- Closes the patient's side of a right hip drive, below a seam 112 mm above the hip axis; another cover continues above.
- Datum: hip axis and the drive's output face; x forward, y up.
- Outer cover: meets this part 12 mm outward of the face. It has three screw bosses with 5.6 mm spigots near (37, 45), (-93, 37) and (-73, -30).
- Pelvic arm: its surface is 19 mm inward. A 45 x 60 mm block at (-8, 89) runs through to it. The cover must come off with the arm in place; only the arm's belt anchor, which hangs 15 mm inward of this part and over its front screw, is taken off first.
- Link: 10 mm thick, just inward of the face. The thigh, 40 mm wide, swings from 25° back to 45° forward. Gaps stay under 8 or over 25 mm.
- A cable of 8.4 mm enters at the rear on the seam. The knee's share of it, about 6 mm thick, leaves for the thigh between this part and the outer cover's collar, which stands round the hip axis at a radius of 49.2 mm.
- The drive needs air.
- 50 a year.

Recess, sockets, vent and curved rim would need a complex mould, so at 50 a year this is printed in PA12 with 2.5 mm walls.

The face lies 14 mm inward, 5 mm off the arm. A flared window surrounds the block, so the shell slides out obliquely from behind the arm. The thigh swings in an open recess whose rear wall stays 26 mm behind it. A 2.8 mm floor remains on the patient's side, 1.2 mm from the link.

Printed parts shrink unevenly. Only the lowest rear socket is round; the other two are slots, 1.2 mm longer than wide, that point at it.

Air enters through a three-cornered vent in the front wall and small holes below the arm. A 2 mm baffle behind the vent keeps fingers from the mechanism. Half of a 10 mm cable hole lies on the seam, so the cable stays put when the cover comes off.

The part in build123d (millimetres):

```python
"""Right hip inner cover, turned at the end as it is printed: x forward, z up and -y outward, with the origin still on the hip axis in the output face."""

import math
from functools import cache
from typing import NamedTuple
from build123d import *

RIGHT = -1
BOTH = (-1, 1)
CLEAR = {3: 3.4, 4: 4.5, 5: 5.5, 6: 6.6, 8: 9.0}
PELVIS_Z = 983
ARM_COLUMNS, ARM_ROWS = (260, 290, 320), (-44, 0, 44)
ARM_WAY = (118, 1)
WIRE = 2.4
SIGNAL_CABLE = 3
LOOM = WIRE + 2 * SIGNAL_CABLE  # a leg's four wires and two signal cables, laid up in a ring
LEG_X = 283
HIP_Z = 872
THIGH = 420
KNEE_Y = 225
HIP_RANGE, KNEE_RANGE, THIGH_RANGE = (-25, 45), (0, 75), (-30, 60)  # a thigh of 390 to 480; at the shortest the two covers stay 27 apart
LINK_SHOULDER = 31
KNEE_TONGUE = 6
THIGH_BAR = (25, 18)
THIGH_BAR_Y = 219
HOLE_PITCH = 15
THIGH_HOLES = [-97 - HOLE_PITCH * k for k in range(11)]
HIP_TONGUE = 30
LAP_WIDTH = 40
BAR_FACE = THIGH_BAR_Y - THIGH_BAR[1] / 2 - KNEE_Y  # inner face of both bars, in the knee's frame
GUIDE_AT = THIGH + THIGH_HOLES[5]
GUIDE_SIZE = (45, 45)
STOP_HEAD = 9.5
THIGH_STOPS = (THIGH + THIGH_HOLES[1], THIGH + THIGH_HOLES[-1])
KEEPER_TOP, KEEPER_NOTCH = (y + travel + s * STOP_HEAD / 2 - GUIDE_AT for y, travel, s in zip(THIGH_STOPS, THIGH_RANGE, BOTH))
KEEPER_SIZE, KEEPER_CORNER = (GUIDE_SIZE[0] + 2, 2 * KEEPER_TOP), 6
SHANK_BAR = (22, 16)
THIGH_CUFF_AT = 120
CUFF_PITCH = 14
POST_SIZE, POST_AT = (40, 25), THIGH_CUFF_AT - CUFF_PITCH / 2
HIP_BLOCK = (45, 60)
HIP_BLOCK_AT = ((ARM_COLUMNS[0] + ARM_COLUMNS[1]) / 2 - LEG_X, PELVIS_Z + ARM_ROWS[0] / 2 - HIP_Z)
WALL, COVER_FACE = 2.5, 57
BOSS_D = 9
BOSS_INSET = 7
BOSS_WELL = 6.4
BOSS_SPIGOT = (5.6, 1.5)
KNEE_COVER, KNEE_BROW = 359, (36, 2.5)
KNEE_STEP, KNEE_STEP_DEPTH, HIP_VENT = 23, 2.4, (58, 112)
HIP_AIR_HOLES, AIR_HOLE = [(x, 51) for x in (-37, -27, -17, 2)], 4
BULGE_HOLE, BULGE_SLOT = (70.5, 80), (96, 1, 10, 4)  # across and along the cover; the slot's distance from the tip, height, length and width
BOSS_GRIP, BOSS_SOCKET = 5, (BOSS_SPIGOT[0] + 0.4, BOSS_SPIGOT[1] + 0.3)
BOSS_SLOT, KNEE_WELL = 1.2, 7  # what a slot is longer than wide; the long knee shell's wells are wider, for the heads' shift
SLIT, FINGER_ROOM = (-KNEE_TONGUE - 0.8, 1), 26  # only the link's tongue passes the knee cover's wall, between these heights
KNEE_RIM, KNEE_RIM_ARC = 69, (170, 198, 290)  # behind the shank's head the inner shell is round about the knee: radius, and the angles of its run-out, start and end
COLLAR_R, COLLAR_ARC = 49.2, (186, 347)  # the hip's outer shell closes round the reducer inside the thigh's sweep
LOOM_GAP, GUARD_WALL = 7, 2  # the knee's wires leave the hip between that collar and the inner shell
BAFFLE_AT, BAFFLE_LENGTH = (62, 140), 50  # keeps a finger in the hip's vent from the stop block
HIP_SEAM, SEAM_GAP, HIP_SLIDE = PELVIS_Z + ARM_WAY[1] - HIP_Z, 0.3, 25  # the hip's inner shell parts behind the arm, and its lower half slides off at that angle
HIP_WAY = (-118, HIP_SEAM, -1.5)  # the loom enters on that seam
NESTED = {"hip": Rot(90, 0, 0), "knee": Rot(63.5, 1, -17.5), "knee inner": Rot(62, 0, 0)}  # the knee's shells lean across the powder bed


class Unit(NamedTuple):
    """A kind of drive unit, as on the right leg."""

    lean: float  # of the line from the joint to its motor
    swing: tuple  # of the link, anticlockwise
    tongue: float  # width of the link where it leaves the cover
    bumper: float  # length of each bumper
    overtravel: float  # of the link into a bumper
    teeth: int  # of the motor's pulley
    chassis: list  # corners with their radii
    posts: list  # screws between chassis and outer shell
    driver: tuple  # x, y and angle of the board
    tip: tuple  # lower end of the cover
    tilt: float
    length: float
    half: tuple  # half widths at the lower and upper end, and the bulge between
    end: float  # length of each round end
    full: float  # 2 would be elliptic ends
    inner: list  # inset and height of the inner shell's sections, from its face to the parting
    bosses: list  # side and distance from the tip
    datums: tuple  # for each boss, the one whose round socket locates that piece of the inner shell
    lamp: tuple  # x, y and height of its seat


HIP = Unit(19, HIP_RANGE, HIP_TONGUE, 10, 5, 24, [(54, -42, 42), (29, 48, 100), (8, 141, 60), (0, 202, 9), (-50, 207, 60), (-116, 198, 9), (-110, 135, 60), (-82, 17, 12), (-42, 0, 6), (-42, -42, 34)],
           [(-108, 190), (-6, 192), (22, 46), (-54, 14)], (-67, 68, 103), (-3, -67), 13, 329, (70, 75, 0.5), 82, 2.4,
           [(3, -14), (1.4, -8), (0.5, -1), (0.15, 6), (0, 12)], [(1, 100), (1, 232), (1, 300), (-1, 300), (-1, 122), (-1, 52)], (5, 2, 2, 2, 5, 5), (-50, 216, 54.5))
KNEE = Unit(0, (-KNEE_RANGE[1], -KNEE_RANGE[0]), SHANK_BAR[0], 18, 3, 30, [(42, -42, 40), (50, 60, 20), (50, 217, 20), (27, 264, 8), (-27, 264, 8), (-50, 217, 20), (-50, 60, 20), (-42, -42, 40)],
            [(-42, 112), (42, 112), (-36, 220), (36, 220)], (0, 76, 0), (0, -74), 0, KNEE_COVER, (64, 68, 2.5), 73, 2.15,
            [(8, -21), (4, -16), (1.5, -9), (0.5, -4), (0, SLIT[1])], [(1, 28), (1, 135), (1, 244), (1, 339), (-1, 339), (-1, 244), (-1, 135)], (2,) * 7, (0, 268, 51))
UP = (0, 0, 1)
AFT = (-1, 0, 0)
ON_FLOOR, HANGING = (Align.CENTER, Align.CENTER, Align.MIN), (Align.CENTER, Align.CENTER, Align.MAX)


def polar(r, angle):
    return r * math.cos(math.radians(angle)), r * math.sin(math.radians(angle))


def turned(x, y, angle):
    c, s = polar(1, angle)
    return x * c - y * s, x * s + y * c


def facing(point, way):
    """A place whose z points along way."""
    return Plane(point, z_dir=way).location


def rounded(corners):
    """A polygon of (x, y) or (x, y, radius) corners."""
    face = Face(Wire.make_polygon([c[:2] for c in corners]))
    face = face if face.normal_at().Z > 0 else -face
    for x, y, *radius in corners:
        if radius:
            face = face.fillet_2d(radius[0], [face.vertices().sort_by_distance((x, y, 0))[0]])
    return face


def bore(d, depth):
    """A flat-bottomed hole, down from each place."""
    Cylinder(d / 2, depth, align=HANGING, mode=Mode.SUBTRACT)


def cover_point(unit, across, along):
    x, y = turned(across, along, unit.tilt)
    return unit.tip[0] + x, unit.tip[1] + y


def cover_side(unit, inset):
    """One side of a cover's outline from tip to tip, as (across, along): two superelliptic ends and a bulging flank."""
    low, top, bulge = unit.half
    quarter = []
    for k in range(7):
        c, s = polar(1, 15 * k)
        reach = (abs(c) ** unit.full + s**unit.full) ** (-1 / unit.full)
        quarter.append((reach * s, reach * c))
    flank = unit.length - 2 * unit.end
    return ([((low - inset) * a, unit.end - (unit.end - inset) * b) for a, b in quarter]
            + [(low + (top - low) * f + 4 * f * (1 - f) * bulge - inset, unit.end + f * flank) for f in (k / 8 for k in range(1, 8))]
            + [((top - inset) * a, unit.length - unit.end + (unit.end - inset) * b) for a, b in reversed(quarter)])


def cover_section(unit, inset, z):
    side = cover_side(unit, inset)
    points = [Vector(*cover_point(unit, a, b), z) for a, b in side + [(-a, b) for a, b in side[-2:0:-1]]]
    steps = len(points)
    ways = [(points[(k + 1) % steps] - points[k - 1]) / 2 for k in range(steps)]
    halves = [range(0, steps // 2 + 1), range(steps // 2, steps + 1)]
    return Wire([Edge.make_spline([points[k % steps] for k in half], [ways[half[0]], ways[half[-1] % steps]], parameters=list(half), scale=False) for half in halves])


def cover_loft(unit, rows):
    return Solid.make_loft([cover_section(unit, inset, z) for inset, z in rows])


def cover_bosses(unit):
    """The screws round the rim."""
    side, places = cover_side(unit, BOSS_INSET), []
    for hand, along in unit.bosses:
        (a0, b0), (a1, b1) = next((p, q) for p, q in zip(side, side[1:]) if p[1] <= along <= q[1])
        places.append(cover_point(unit, hand * (a0 + (a1 - a0) * (along - b0) / (b1 - b0)), along))
    return places


def rim_bosses(unit, bottom):
    """Each boss runs out square into the wall."""
    rim, bosses = cover_section(unit, 0, 0), []
    for centre in map(Vector, cover_bosses(unit)):
        edge = rim.closest_points(centre)[0]
        outline = Plane((centre + edge) / 2, x_dir=edge - centre, z_dir=UP) * SlotCenterToCenter((edge - centre).length, BOSS_D + 1, mode=Mode.PRIVATE).face()
        bosses.append(Solid.extrude(Pos(0, 0, bottom) * outline, (0, 0, 2 * COVER_FACE)))
    return bosses


def boss_sockets(unit, width):
    """Round at a datum, and elsewhere a slot that points at it."""
    places = [Vector(p) for p in cover_bosses(unit)]
    with BuildSketch() as sockets:
        with Locations(*[places[k] for k in set(unit.datums)]):
            Circle(width / 2)
        with Locations(*[Plane(p, x_dir=p - places[k], z_dir=UP) for p, k in zip(places, unit.datums) if p != places[k]]):
            SlotCenterToCenter(BOSS_SLOT, width)
    return sockets.sketch


def link_slit(unit):
    """The room that the link's tongue sweeps, too narrow for a finger."""
    half, first, last = unit.tongue / 2 + 1.5, unit.swing[0] - unit.overtravel, unit.swing[1] + unit.overtravel
    corners = [turned(-half, -30, first), turned(-half, -120, first), turned(0, -140, (first + last) / 2), turned(half, -120, last), turned(half, -30, last)]
    return Solid.extrude(Pos(0, 0, SLIT[0]) * rounded(corners), (0, 0, SLIT[1] - SLIT[0] + 1))


def thigh_recess(grown, collar, bottom, top):
    """The hollow under the hip that the thigh swings in. Its rear wall stays a finger's room behind the spacer; in front it runs out into the cover's outline."""
    rear, back, front = -LAP_WIDTH / 2 - FINGER_ROOM - grown, HIP.swing[0], COLLAR_ARC[1] + 2 * grown
    with BuildSketch() as recess:
        add(rounded([(0, 0), turned(rear + 16, grown / 2 - 20, back), turned(rear, grown / 2 - 38, back), turned(rear - 10 * grown, -130, back), (130, -130),
                     turned(COLLAR_R + 11, 20, front), polar(COLLAR_R + 1, front)]))
        Circle(collar, mode=Mode.SUBTRACT)
    return Solid.extrude(Pos(0, 0, bottom) * recess.face(), (0, 0, top - bottom))


def knee_brow(rows):
    """The raised band over the top of the knee's cover, where the thigh bar enters."""
    (half, rise), top = KNEE_BROW, KNEE.tip[1] + KNEE.length
    with BuildPart() as brow:
        with BuildSketch(Plane.XY.offset(-COVER_FACE)):
            add(rounded([(-half - 8, top - 28), (half + 8, top - 28), (half - 8, top + 6), (8 - half, top + 6)]))
        extrude(amount=2 * COVER_FACE)
        add(cover_loft(KNEE, [(d - rise, z) for d, z in rows]), mode=Mode.INTERSECT)
    return brow.part


def knee_step(lower):
    """Below the thigh cuff the inner face steps back."""
    z = KNEE.inner[0][1] + lower
    corners = [(KNEE_STEP + 12, z - 0.5), (KNEE_STEP, z + KNEE_STEP_DEPTH), (-80, z + KNEE_STEP_DEPTH), (-80, z - 6), (KNEE_STEP + 12, z - 6)]
    return Solid.extrude(Plane.YZ.offset(-80) * rounded(corners), (160, 0, 0))


def knee_rim():
    """Keeps the gap to the shank's head under 8 at every angle."""
    out_at, start, end = KNEE_RIM_ARC
    with BuildPart() as rim:
        with BuildSketch(Plane.XY.offset(BAR_FACE)):
            with BuildLine():
                arc = CenterArc((0, 0), KNEE_RIM, start, end - start)
                Polyline(arc @ 1, (0, 0), polar(KNEE_RIM - 10, out_at), arc @ 0)
            make_face()
        extrude(amount=SLIT[0] - BAR_FACE)
    return rim.part


def hip_bulge(inset):
    """The inner shell swells in front of the reducer."""
    outline = Location(cover_point(HIP, HIP.half[0] - 10, 102), HIP.tilt) * Face.make_rect(30 - 2 * inset, 84 - 2 * inset)
    bottom, top = HIP.inner[0][1] + 1 + inset, HIP.inner[-1][1] - 1 - inset
    return Solid.extrude(Pos(0, 0, bottom) * outline.fillet_2d(9 - inset, outline.vertices()), (0, 0, top - bottom))


def hip_window():
    """Round the hip block, behind the arm; it flares so that both halves of the shell slide off."""
    (x, y), (width, height) = HIP_BLOCK_AT, (size + 1 for size in HIP_BLOCK)
    rear, front, bottom, top = x - width / 2, x + width / 2 + 2, y - height / 2, y + height / 2
    return rounded([(rear, bottom), (front, bottom), (front, top), (rear - height * math.tan(math.radians(HIP_SLIDE)), top)])


@cache
def make_inner_shell(name):
    unit = {"hip": HIP, "knee": KNEE}[name]
    (edge, face), *flank, (_, parting) = unit.inner
    bosses, brow, rim = rim_bosses(unit, face), knee_brow(unit.inner), knee_rim()
    sockets = [(boss_sockets(unit, width), depth) for width, depth in (BOSS_SOCKET, (CLEAR[3], BOSS_GRIP))]
    recess, lining = thigh_recess(0, LINK_SHOULDER, face + WALL + 0.3, parting + 2), thigh_recess(WALL, COLLAR_R + LOOM_GAP, face, parting + 2)
    with BuildPart() as room:
        add(cover_loft(unit, [(edge + WALL - 1, face + WALL), *[(d + WALL, z + 1) for d, z in flank], (WALL, parting + 1)]))
        add(knee_step(WALL) if unit is KNEE else lining, mode=Mode.SUBTRACT)
        add(bosses, mode=Mode.SUBTRACT)
    with BuildPart() as shell:
        add(cover_loft(unit, unit.inner))
        if unit is KNEE:
            add([brow, rim])
            add(knee_step(0), mode=Mode.SUBTRACT)
        else:
            add(hip_bulge(0))
        add(room.part, mode=Mode.SUBTRACT)
        for outlines, depth in sockets:
            with BuildSketch(Plane.XY.offset(parting)):
                add(outlines)
            extrude(amount=-depth, mode=Mode.SUBTRACT)
        with Locations(*[(*p, parting - BOSS_GRIP) for p in cover_bosses(unit)]):
            bore(KNEE_WELL if unit is KNEE else BOSS_WELL, 30)
        if unit is HIP:
            add(recess, mode=Mode.SUBTRACT)
            with BuildSketch(Plane.XY.offset(face)):
                add(hip_window())
            extrude(amount=2 * WALL, both=True, mode=Mode.SUBTRACT)
            # A three-cornered vent in the front wall with a baffle behind it, and the loom's way in the rear wall
            with BuildSketch(Plane.YZ.offset(20)):
                add(rounded([(HIP_VENT[0], face + 4, 1), (HIP_VENT[0], parting - 3, 1), (HIP_VENT[1], face + 4, 1)]))
            extrude(amount=40, mode=Mode.SUBTRACT)
            with Locations(Location((*cover_point(unit, *BAFFLE_AT), face + 1), unit.tilt)):
                Box(GUARD_WALL, BAFFLE_LENGTH, parting - face - 2, align=ON_FLOOR)
            with Locations(facing(HIP_WAY, AFT)):
                Cylinder(LOOM / 2 + 0.8, 30, mode=Mode.SUBTRACT)
            # Air holes under the arm, and a hole and a slot in the bulge
            with Locations(*[(*p, face + 2 * WALL) for p in [*HIP_AIR_HOLES, cover_point(unit, *BULGE_HOLE)]]):
                bore(AIR_HOLE, 3 * WALL)
            with BuildSketch(Plane((*cover_point(unit, unit.half[0], BULGE_SLOT[0]), BULGE_SLOT[1]), x_dir=UP, z_dir=polar(1, unit.tilt))):
                SlotOverall(*BULGE_SLOT[2:], rotation=90)
            extrude(amount=3 * WALL, mode=Mode.SUBTRACT)
        else:
            add(link_slit(unit), mode=Mode.SUBTRACT)
            with Locations((0, unit.tip[1] + unit.length, face + WALL + 0.2)):
                Box(THIGH_BAR[0] + 2, 30, parting - face, align=ON_FLOOR, mode=Mode.SUBTRACT)
            with Locations((0, POST_AT, face)):
                Box(POST_SIZE[0] + 1, POST_SIZE[1] + 1, 4 * WALL, mode=Mode.SUBTRACT)
            # The keeper lies flush in this window, where a key reaches its screws
            with BuildSketch(Plane.XY.offset(face)):
                with Locations((0, GUIDE_AT)):
                    RectangleRounded(KEEPER_SIZE[0] + 1, KEEPER_SIZE[1] + 1, KEEPER_CORNER + 0.5)
            extrude(amount=2 * WALL, both=True, mode=Mode.SUBTRACT)
    return shell.part


def hip_half(keep):
    """The hip's inner shell above or below its seam."""
    shell = make_inner_shell("hip")
    with BuildPart() as half:
        add(shell)
        split(bisect_by=Plane((0, HIP_SEAM + (SEAM_GAP if keep is Keep.TOP else -SEAM_GAP) / 2, 0), z_dir=(0, 1, 0)), keep=keep)
    return half.part


shell = hip_half(Keep.BOTTOM)
name = "hip"
side = RIGHT

shape = shell if side == RIGHT else shell.mirror(Plane.YZ)
with BuildPart() as cover:
    add(NESTED[name] * shape)

result = cover.part
```
